It closes the back of a servo motor and carries the rear bearing, the resolver and the connectors. Zero is its joint with the motor body; plus is rearward; x and y are from the axis.

- Body: 83.9 mm spigot, 4 mm long, with a 1.5 mm O-ring. Four M4 x 140 tie screws at (±23.5, ±38.5), heads at 67.
- Bearing 6202 (35 x 11) at 53, free to slide, with a 2 mm wave spring (90 N) behind. About 0.6 kN at peak.
- Resolver: 37 mm body from 70, 42 mm flange at 74, turned to any angle and then clamped by three M3 screws on a 48 mm circle.
- The sockets of a lead duct, together 20 mm wide, come through near x = -29.
- Two M23 receptacles facing -x, at y = ±13.5 and 60.5 mm: 25 mm flanges, four M3 at 19.8 mm, leads through the middle. The leads carry plugs of up to 7 x 11.4 mm, for the duct's sockets and the resolver.
- Rear cover: 81 mm recess, four M4 at (±38.5, ±23.5).
- An earth screw, M4. IP54. 5,000 a year.

The connectors' threads and the eight screw places need solid metal beside thin walls. Gravity die casting in A356 fills such thick ribs soundly, and the round seats are then turned.

The bearing sits in a hub that stands forward from the floor. Its 35 mm bore is 2 mm deeper than the bearing, for the spring. From the other side, a 37 mm recess centres the resolver, which can turn until it is clamped.

The duct's sockets and the plugs pass through a curved window, 14 mm wide on a 29.4 mm radius over 72°. It follows the hub, so it leaves the bearing's seat whole.

A flat pad, 49.5 mm from the axis and 68 mm long, seats both receptacles. A 14 mm hole behind each lets its leads into the shell.

The tie screws' heads sink into counterbores 7 mm deep, under the rear cover. They run outside the sealed joints, so they need no seals of their own. A turned spigot 3 mm high centres that cover on its O-ring.

The part in build123d (millimetres):

```python
"""Rear shield. z runs rearward, and the joint with the motor body is at z = 261."""

import functools
import math
from collections import namedtuple
from build123d import *

Ring = namedtuple("Ring", "bore outer width")
REAR_BEARING = Ring(15, 35, 11)
SHIELD_STOCK = 1.2
BODY_HALF, BODY_R, RIB_R, RIB_AT = 43.5, 45.5, 5, 23.5
TIE_SCREWS = [(a * RIB_AT, b * (BODY_HALF - RIB_R)) for a in (-1, 1) for b in (-1, 1)]
CAP_SCREWS = [(y, x) for x, y in TIE_SCREWS]
BODY_Z = (199, 261)
SHIELD_STEP = 279
SHIELD_BACK = 335
MOTOR_END = 359
PAD_R = 66
SHIELD_GROW, SHIELD_DRAFT = 2.2, 0.6                    # the rear shield stands this far beyond the body, at its back
SHIELD_BEVEL, PANEL_W, PANEL_END, PANEL_DEPTH = 1.8, 28, 269, 0.6     # its bevelled front edge, and the low panel on each flat there
PLUG_PAD_X, PLUG_PAD_W, PLUG_PAD_T, PLUG_PAD_Z = -49.5, 68, 6.5, 306    # seat of the connectors
SOCKET_Z, SOCKET_Y, SOCKET_HOLE_D = 321.5, 13.5, 14
SOCKET_PITCH = 19.8
REAR_BEARING_Z = 314
WAVE_H = 2
PIN_DRAFT = 1.5
JOINT_D = 84
JOINT_L = 4
SQUEEZED = 1.2
CAP_JOINT_D = 81
CAP_JOINT_L = 3
TIE_SEAT = 328
CAP_THREAD = 9
M3_THREAD = 6
SHIELD_FLOOR, SHIELD_HUB_R, EARTH_AT = 331, 21.5, (0, -31)
WINDOW_R, WINDOW_W, WINDOW_ARC = 29.4, 14, 72           # in the rear shield's floor: the lead duct's sockets stand in it, and the plugs pass beside them
RESOLVER_D = 37
RESOLVER_Z = 331
RESOLVER_BOLT_R = 24
STATOR_D = 80
PITCH = {3: 0.5, 4: 0.7, 6: 1.0, 10: 1.5}
TAP_DRILL = {3: 2.5, 4: 3.3, 6: 5.0, 10: 8.5}
CLEARANCE = {3: 3.4, 4: 4.5, 6: 6.6}
COUNTERBORE = {4: 7.5, 6: 11}


def polar(radius, angle):
    return radius * math.cos(math.radians(angle)), radius * math.sin(math.radians(angle))


def circle_of(radius, count, first=0, centre_x=0):
    return [(centre_x + x, y) for x, y in (polar(radius, first + 360 * k / count) for k in range(count))]


def rise(length, angle):
    return length * math.tan(math.radians(angle))


def half_section(points):
    """The (radius, z) outline of a round piece."""
    with BuildSketch(Plane.XZ) as section:
        with BuildLine():
            Polyline(*points, close=True)
        make_face()
    return section.sketch


def tapered(outline, length, angle):
    """A prism on the outline that narrows away from it."""
    plane = Plane(origin=(0, 0, outline.vertices()[0].Z), z_dir=(0, 0, math.copysign(1, length)))
    with BuildPart() as prism:
        extrude(outline, abs(length), dir=plane.z_dir)
        draft(prism.faces().filter_by(Plane.XY, reverse=True), plane, angle)
    return prism.part


def drill_depth(size, thread):
    return thread + 3 * PITCH[size]


@functools.cache
def tapped_hole(size, thread):
    """A blind tapped hole that runs down from z = 0."""
    core, depth = TAP_DRILL[size] / 2, drill_depth(size, thread)
    with BuildPart() as hole:
        revolve(half_section([(0, 3), (size / 2, 3), (size / 2, -thread), (core, -thread), (core, -depth), (0, -depth - rise(core, 20))]), Axis.Z)
    return hole.part


def motor_outline(z, grow=0):
    """A round body with four flats and eight ribs; its corners leave the way free to the screws of the motor's front flange."""
    half = BODY_HALF + grow
    with BuildSketch(Plane.XY.offset(z)) as outline:
        Circle(BODY_R + grow)
        Rectangle(2 * half, 2 * half, mode=Mode.INTERSECT)
        for turn, places in ((90, [(-RIB_AT, 0), (RIB_AT, 0)]), (0, [(0, -RIB_AT), (0, RIB_AT)])):
            with Locations(*places):
                SlotOverall(2 * half, 2 * (RIB_R + grow), rotation=turn)
        fillet(outline.vertices().filter_by(lambda v: abs(math.hypot(v.X, v.Y) - BODY_R - grow) < 0.01 and min(abs(v.X), abs(v.Y)) > RIB_AT - RIB_R - 3), 1.5)
    return outline.sketch


def core_pins(outlines, z, length):
    """Tapered blocks of the die; here they sink the low panels on the flats."""
    return [tapered(Pos(0, 0, z) * face, length, PIN_DRAFT) for face in outlines.faces()]


def connector_pad(z, length, angle, stock=0):
    with BuildSketch(Plane.XY.offset(z)) as outline:
        with Locations((PLUG_PAD_X - stock, 0)):
            RectangleRounded(PLUG_PAD_T + stock, PLUG_PAD_W, 1.5, align=(Align.MIN, Align.CENTER))
    return tapered(outline.sketch, length, angle)


RESOLVER_BOLTS = circle_of(RESOLVER_BOLT_R, 3)
SOCKETS = [(PLUG_PAD_X, y, SOCKET_Z) for y in (-SOCKET_Y, SOCKET_Y)]
SOCKET_BOLTS = [(a * SOCKET_PITCH / 2, b * SOCKET_PITCH / 2) for a in (-1, 1) for b in (-1, 1)]
SOCKET_PLANES = [Plane(at, x_dir=(0, 0, -1), z_dir=(-1, 0, 0)) for at in SOCKETS]       # x points forward, to the motor body


def rear_shield_room():
    """The cored inside of the rear shield round its bearing hub."""
    up = (Align.CENTER, Align.CENTER, Align.MIN)
    front, mouth, hub_z = BODY_Z[1] - SHIELD_STOCK, STATOR_D / 2, REAR_BEARING_Z - 1
    with BuildPart() as room:
        with BuildSketch(Plane.XZ) as section:
            seat, floor = REAR_BEARING.outer / 2 - SHIELD_STOCK, REAR_BEARING_Z + REAR_BEARING.width + WAVE_H - SHIELD_STOCK
            Polygon((0, front), (mouth, front), (mouth - rise(SHIELD_FLOOR - front, 1.2), SHIELD_FLOOR), (SHIELD_HUB_R + 0.8, SHIELD_FLOOR),
                    (SHIELD_HUB_R, hub_z), (seat, hub_z), (seat - 0.7, floor), (0, floor), align=None)
            fillet(section.vertices().group_by(Axis.Y)[-1], 1.5)
        revolve(axis=Axis.Z)
        for places, r in ((RESOLVER_BOLTS, 4), ([EARTH_AT], 10)):
            with Locations(*[(x, y, SHIELD_FLOOR - 7) for x, y in places]):
                Cone(r, r + 0.5, 7, align=up, mode=Mode.SUBTRACT)
    return room.part


@functools.cache
def rear_shield_casting():
    s, front = SHIELD_STOCK, BODY_Z[1] - SHIELD_STOCK
    step = SHIELD_GROW - rise(SHIELD_BACK - SHIELD_STEP, SHIELD_DRAFT) - 0.3
    with BuildPart() as shield:
        add(tapered(motor_outline(SHIELD_STEP, step), front - SHIELD_STEP, 1.1))
        chamfer(shield.faces().sort_by(Axis.Z)[0].edges(), SHIELD_BEVEL)
        with BuildSketch(Plane.XY.offset(front), mode=Mode.PRIVATE) as panels:
            with PolarLocations(BODY_HALF + step - rise(SHIELD_STEP - front, 1.1) - PANEL_DEPTH, 4):
                Rectangle(RIB_R, PANEL_W, align=(Align.MIN, Align.CENTER))
        add(core_pins(panels.sketch, 0, PANEL_END - front), mode=Mode.SUBTRACT)
        add(tapered(motor_outline(SHIELD_BACK + s, SHIELD_GROW), SHIELD_STEP - SHIELD_BACK - s, SHIELD_DRAFT))
        add(connector_pad(SHIELD_BACK + s, PLUG_PAD_Z - SHIELD_BACK - s, 1, s + 0.5))
        # spigot of the resolver cover
        r, top = CAP_JOINT_D / 2 + s, SHIELD_BACK + CAP_JOINT_L + s
        revolve(half_section([(r - 4.3 - 2 * s, SHIELD_BACK), (r + 0.3, SHIELD_BACK), (r, top), (r - 4 - 2 * s, top)]), Axis.Z)
        add(rear_shield_room(), mode=Mode.SUBTRACT)
        # cored seat of the resolver, and the shaft's hole
        seat, floor = RESOLVER_D / 2 - s, REAR_BEARING_Z + REAR_BEARING.width + WAVE_H - s
        revolve(half_section([(0, floor), (12.5, floor), (12.9, RESOLVER_Z + s), (seat - 0.4, RESOLVER_Z + s), (seat, SHIELD_BACK + s), (0, SHIELD_BACK + s)]), Axis.Z, mode=Mode.SUBTRACT)
    return shield.part


def rear_shield_bores():
    """The turned recesses: joint with the body, bearing seat, resolver seat."""
    joint, seat, front, floor = JOINT_D / 2, REAR_BEARING.outer / 2, BODY_Z[1], REAR_BEARING_Z + REAR_BEARING.width + WAVE_H
    return ([(joint + 0.5, front), (joint, front + 0.5), (joint, front + JOINT_L + SQUEEZED)],
            [(seat + 0.5, REAR_BEARING_Z - 1), (seat, REAR_BEARING_Z - 0.5), (seat, floor)],
            [(RESOLVER_D / 2 + 0.3, SHIELD_BACK), (RESOLVER_D / 2, SHIELD_BACK - 0.3), (RESOLVER_D / 2, RESOLVER_Z)])


CAP_SPIGOT = Ring(CAP_JOINT_D - 8, CAP_JOINT_D - 0.06, CAP_JOINT_L)

with BuildPart() as shield:
    add(rear_shield_casting())
    split(bisect_by=Plane.XY.offset(BODY_Z[1]), keep=Keep.TOP)
    split(bisect_by=Plane.YZ.offset(PLUG_PAD_X), keep=Keep.TOP)
    inner, outer, top = CAP_SPIGOT.bore / 2, CAP_SPIGOT.outer / 2, SHIELD_BACK + CAP_JOINT_L
    revolve(half_section([(0, SHIELD_BACK), (inner, SHIELD_BACK), (inner, top), (outer - 0.3, top), (outer, top - 0.3), (outer, SHIELD_BACK),
                          (PAD_R, SHIELD_BACK), (PAD_R, MOTOR_END), (0, MOTOR_END)]), Axis.Z, mode=Mode.SUBTRACT)
    for skin in rear_shield_bores():
        revolve(half_section([(0, skin[0][1]), *skin, (0, skin[-1][1])]), Axis.Z, mode=Mode.SUBTRACT)
    with Locations(*[(x, y, SHIELD_BACK) for x, y in TIE_SCREWS]):
        CounterBoreHole(CLEARANCE[4] / 2, COUNTERBORE[4] / 2, SHIELD_BACK - TIE_SEAT)
    with Locations(*[(x, y, SHIELD_BACK) for x, y in CAP_SCREWS]):
        add(tapped_hole(4, CAP_THREAD), mode=Mode.SUBTRACT)
    with Locations(*[(x, y, SHIELD_BACK) for x, y in RESOLVER_BOLTS]):
        Hole(3 / 2, 12)
    with Locations((*EARTH_AT, SHIELD_BACK)):
        Hole(4 / 2, 12)
    with BuildSketch(Plane.XY.offset(SHIELD_BACK)):
        SlotArc(CenterArc((0, 0), WINDOW_R, 180 - WINDOW_ARC / 2, WINDOW_ARC, mode=Mode.PRIVATE), WINDOW_W)
    extrude(amount=SHIELD_FLOOR - 2 - SHIELD_BACK, mode=Mode.SUBTRACT)
    with Locations(*SOCKET_PLANES):
        Hole(SOCKET_HOLE_D / 2, 19)
        with Locations(*SOCKET_BOLTS):
            add(tapped_hole(3, M3_THREAD), mode=Mode.SUBTRACT)

result = shield.part
```
